Dirt that lies beside a pool cleaner's suction mouth has to be steered inward as it drives. Design the blade that does this, one on each side, 40,000 a year. It hangs through a slot of 44.4 x 3.4 mm in a floor plate 2.5 mm thick, whose upper face runs 14.5 mm above the pool floor. The slot lies at 20° to the direction of travel, its front end outward. Above the slot, a rib of the chassis, 36 mm long, ends 2 mm over the plate's upper face. The blade meets drain covers and tile edges in both directions of travel and must give way without damage. The water is chlorinated.

A stiff blade would catch on the first drain cover, so this one is moulded in TPE and bends. It hangs 12.5 mm below the plate's upper face, which leaves 2 mm over the pool floor: low enough to turn heaped sand and curled leaves aside without dragging all the time. Single grains and flat leaves are thinner than that gap, and can pass under the blade.

The blade is 44 mm long and 3 mm thick at its root, with 0.2 mm of play all round in the slot. It tapers by 3° a side to about 1.7 mm at the tip, so it bends over its whole free length and leaves the mould easily.

A flange of 48 x 9 mm keeps it from falling through. The flange is 2 mm thick, exactly the space under the chassis rib, which traps it. The blade needs no screw or glue, and drops in from above before the plate is fitted.

CAD program (build123d, mm):

```python
"""Guide blade."""

import math
from build123d import *

BLADE_LENGTH = 44


def tan(degrees):
    return math.tan(math.radians(degrees))


def up(x=0, y=0, z=0):
    return Plane.XY.shift_origin((x, y, 0)).offset(z)


def slab(x0, x1, y0, y1, z0, z1, r=0.0, draft=0.0):
    """A block with that plan at z0, and corners r, that narrows toward z1."""
    with BuildPart() as feature:
        for z, less in ((z0, 0), (z1, abs(z1 - z0) * tan(draft))):
            with BuildSketch(up((x0 + x1) / 2, (y0 + y1) / 2, z)):
                if r:
                    RectangleRounded(x1 - x0 - 2 * less, y1 - y0 - 2 * less, r - less)
                else:
                    Rectangle(x1 - x0 - 2 * less, y1 - y0 - 2 * less)
        loft(ruled=True)
    return feature.part


with BuildPart() as blade:
    add(slab(-BLADE_LENGTH / 2 - 2, BLADE_LENGTH / 2 + 2, -4.5, 4.5, 0, 2, r=2, draft=2))
    add(slab(-BLADE_LENGTH / 2, BLADE_LENGTH / 2, -1.5, 1.5, 0, -12.5, draft=3))

result = blade.part
```
